Close a small ABS battery case for good, without harming the soft lithium cell inside. Heights are measured from the case's rim. The case is 23 x 45 mm with 1.1 mm walls, and has a notch 1.2 mm deep in each side, 2 to 5.2 mm from the nose, which must stay open for latches. The cell ends 0.9 mm below the rim and may swell up to it. A 9 mm wide electrical socket ends 1.9 mm below the rim in a 9.3 mm gap in the nose wall, and must not lift when plugged. The tail wall has a gap 9.3 mm wide and 1.5 mm deep. Behind the nose wall, 1.15 mm pockets on both sides hold the socket's ears. The finished battery slides, nose first, under rails 1.25 mm above the rim. We make 100,000 a year.

Since the case is ABS, the lid is too, and the two are welded ultrasonically. The lid is injection moulded with a V-shaped ridge, 0.4 mm wide and 0.3 mm high, along the middle of the case's rim. The ridge concentrates the energy, melts first and spreads across the rim, where it joins the two. The model shows the lid after welding, with the ridge drawn as a bead just inside the rim. The mould must be cut from the model with `welded = False`, which puts the ridge on the middle of the rim; as drawn, it would miss the rim by 0.05 mm and weld nothing.

The plate is 1.05 mm thick and passes under the rails with 0.2 mm to spare. Its nose edge is bevelled by 0.5 mm so that it doesn't catch on them. The outline repeats the latch notches.

Tongues 9 mm wide drop into the gaps in the nose and tail walls, and two ears drop into the pockets, so the lid locates itself before welding. The nose tongue and the ears reach down 1.9 mm and hold the socket. Nothing else projects over the cell, which keeps its room to swell.

The model, in CadQuery:

```python
"""Battery lid. The case's rim lies at z = 8.85 and its nose at y = -11.
It is moulded with an energy director along the middle of the case's rim; in the welded lid, that is drawn as a bead inside the rim.
Nothing else reaches down over the cell: two tongues in the end walls and two ears locate it, and the front ones hold the socket down."""

import math
import cadquery as cq

SHELL = 0.9  # the floor on which the case lies; heights count from its underside
PACK_WALL, PACK_SKIN = 1.1, 1.05  # ABS: the battery module's sides; its floor and lid
DRAFT = 0.6
PACK_W, PACK_NOSE, PACK_TAIL, PACK_R = 23, -11, 34, 1.6
PACK_TOP = 9.9
PACK_RIM = PACK_TOP - PACK_SKIN  # where case and lid meet
PACK_LEAD_IN = 0.5
WELD_RIDGE = (0.4, 0.3)  # the lid's energy director: wide, high
NOTCH = (-9, -5.8, 1.2)  # from y, to y, deep
JACK = (9, 5, 5)  # the socket in its nose
JACK_EAR = 1
PACK_FLOOR = SHELL + PACK_SKIN  # upper face of the case's floor, on which the socket stands


def block(x0, x1, y0, y1, wide_at, narrow_at, angle=DRAFT):
    """A drafted upright block, at its full size at the height wide_at."""
    plane = cq.Plane(((x0 + x1) / 2, (y0 + y1) / 2, wide_at), (1, 0, 0), (0, 0, narrow_at - wide_at))
    return cq.Workplane(plane).rect(x1 - x0, y1 - y0).extrude(abs(narrow_at - wide_at), taper=angle)


def pack_outline(z):
    """The module's plan, with a notch for a latch on each side of its nose."""
    notch_y = (NOTCH[0] + NOTCH[1]) / 2
    outline = (
        cq.Sketch()
        .push([(0, (PACK_NOSE + PACK_TAIL) / 2)])
        .rect(PACK_W, PACK_TAIL - PACK_NOSE)
        .reset()
        .vertices()
        .fillet(PACK_R)
        .reset()
        .push([(-PACK_W / 2, notch_y), (PACK_W / 2, notch_y)])
        .rect(2 * NOTCH[2], NOTCH[1] - NOTCH[0], mode="s")
        .reset()
    )
    return cq.Workplane("XY", origin=(0, 0, z)).placeSketch(outline)


def weld_ridge(inside):
    """A V-shaped ridge under the lid, so far inside the module's outline."""
    (wide, high), x, corner = WELD_RIDGE, PACK_W / 2 - inside, 0.6
    nose, neck, step, tail = PACK_NOSE + inside, x - NOTCH[2], NOTCH[1] + inside, PACK_TAIL - inside
    way = [(JACK[0] / 2 + 2.4, nose), (neck - corner, nose), (neck, nose + corner), (neck, step), (x - corner, step), (x, step + corner), (x, tail - corner), (x - corner, tail), (JACK[0] / 2 + 0.4, tail)]
    ridge = cq.Workplane()
    for (x0, y0), (x1, y1) in zip(way, way[1:]):
        plane = cq.Plane((x0, y0, PACK_RIM), (y1 - y0, x0 - x1, 0), (x1 - x0, y1 - y0, 0))
        ridge = ridge.union(
            cq.Workplane(plane)
            .polyline([(-wide / 2, 0), (wide / 2, 0), (0, high)])
            .close()
            .extrude(math.hypot(x1 - x0, y1 - y0))
        )
    return ridge.mirror("YZ", union=True)


welded = True  # False gives the lid as moulded, with its ridge on the middle of the rim

lead_in = (
    cq.Workplane("YZ", origin=(0, PACK_NOSE, PACK_TOP))
    .polygon(4, 2 * PACK_LEAD_IN)
    .extrude(PACK_W / 2, both=True)
)
ear_y = PACK_NOSE + PACK_WALL + 0.1

lid = (
    pack_outline(PACK_RIM)
    .extrude(PACK_SKIN)
    .cut(lead_in)
    .union(block(-JACK[0] / 2, JACK[0] / 2, PACK_NOSE, PACK_NOSE + PACK_WALL, PACK_RIM, PACK_FLOOR + JACK[2]))
    .union(block(-JACK[0] / 2, JACK[0] / 2, PACK_TAIL - PACK_WALL, PACK_TAIL, PACK_RIM, PACK_RIM - 1.4))
)
for x in (-JACK[0] / 2 - 1.1, JACK[0] / 2 + 1.1):
    lid = lid.union(block(x - 0.9, x + 0.9, ear_y, ear_y + JACK_EAR, PACK_RIM, PACK_FLOOR + JACK[2]))
lid = lid.union(weld_ridge(PACK_WALL + WELD_RIDGE[0] / 2 + 0.05 if welded else PACK_WALL / 2))

result = lid
```
